A copper busbar stands on edge between two upright steel studs and must slide lengthwise with little drag. The part wanted here lies loose on the bar's top edge and closes the window above it. We need 3,000 a year.

Positions are from the centre of the part's underside; X runs along the bar.

- Studs: 10 mm diameter, at Y = ±28 mm. With the part down on the bar, their M10 thread starts 2.25 mm above its underside and runs on upwards. The part must rise 3.7 mm along them without sticking.
- In a fault the bar strikes one stud along Y. The part must pass up to 1 kN on to the other stud, after no more than 0.6 mm of sway.
- Above: a loose spring washer on each stud, 10.2 mm inside and 17.2 mm outside, needs a flat seat.
- Below: bare copper, 12 mm thick, at up to 95 °C, with occasional condensation. It must not be scraped, nor corrode the part.
- The part must not complete a magnetic loop with the studs round the 900 A, 50 Hz bar.
- Room: 90 mm in Y, 50 mm in X, 9 mm high. Mass: 80 g at most.

Little but this plate's weight presses on the bar from above, so light is good. Carbon steel is ruled out by the magnetic loop. A plate of aluminium 6061-T6, 80 x 40 x 8 mm, weighs about 65 g and presses with 0.6 N.

The holes do two jobs. They must slide on the studs, yet hand a side blow across quickly. At 10.5 mm diameter the total play is 0.5 mm on a full 10 mm, but an M10 thread of the usual class 6g measures only 9.73 to 9.97 mm over its crests. There the play is 0.53 to 0.77 mm, so the part as drawn can miss the 0.6 mm allowed. The holes must be milled to between 10.2 and 10.25 mm instead: the play on the thread is then 0.23 to 0.52 mm, which leaves 0.08 mm for error in the centres. Studs that lean can use that up, so sway and free rise are still to be tried on the first assembled supports. They stay bare, since coat inside them would eat into that play. Bearing is slight: 1,000 N over 10 x 7.4 mm is about 14 MPa on average, though more on the crests of the stud's thread. Both mouths are broken by 0.3 mm.

The plate is sawn from flat bar, then milled and drilled from both sides, which needs no die. Powder coat keeps the copper off the aluminium. The edges round both faces are rounded to 1 mm, so that the coat covers them and the sliding bar meets no sharp corner. The top face is left flat for the washers.

The model, in build123d:

```python
"""Top plate."""

from build123d import *

PLATE_L = 80
PLATE_W = 40
TOP_T = 8
CORNER_R = 1.5
EDGE_R = 1                  # carries the coat round the edge and lets the bar slide on
STUD_CENTRES = 56
STUD_HOLE_D = 10.5          # ISO 273 fine, left bare: the top plate passes a side blow on to the second stud
HOLE_BREAK = 0.3
STUD_YS = (-STUD_CENTRES / 2, STUD_CENTRES / 2)
STUD_PLACES = [(0, y) for y in STUD_YS]


def plate_blank(thickness):
    with BuildPart() as blank:
        with BuildSketch():
            RectangleRounded(PLATE_W, PLATE_L, CORNER_R)
        extrude(amount=thickness)
        fillet(blank.faces().filter_by(Axis.Z).edges(), EDGE_R)
    return blank.part


with BuildPart() as plate:
    add(plate_blank(TOP_T))
    for face in (Plane.XY.offset(TOP_T), Plane.XY.reverse()):
        with Locations(face), Locations(*STUD_PLACES):
            CounterSinkHole(STUD_HOLE_D / 2, STUD_HOLE_D / 2 + HOLE_BREAK, counter_sink_angle=90)

result = plate.part
```
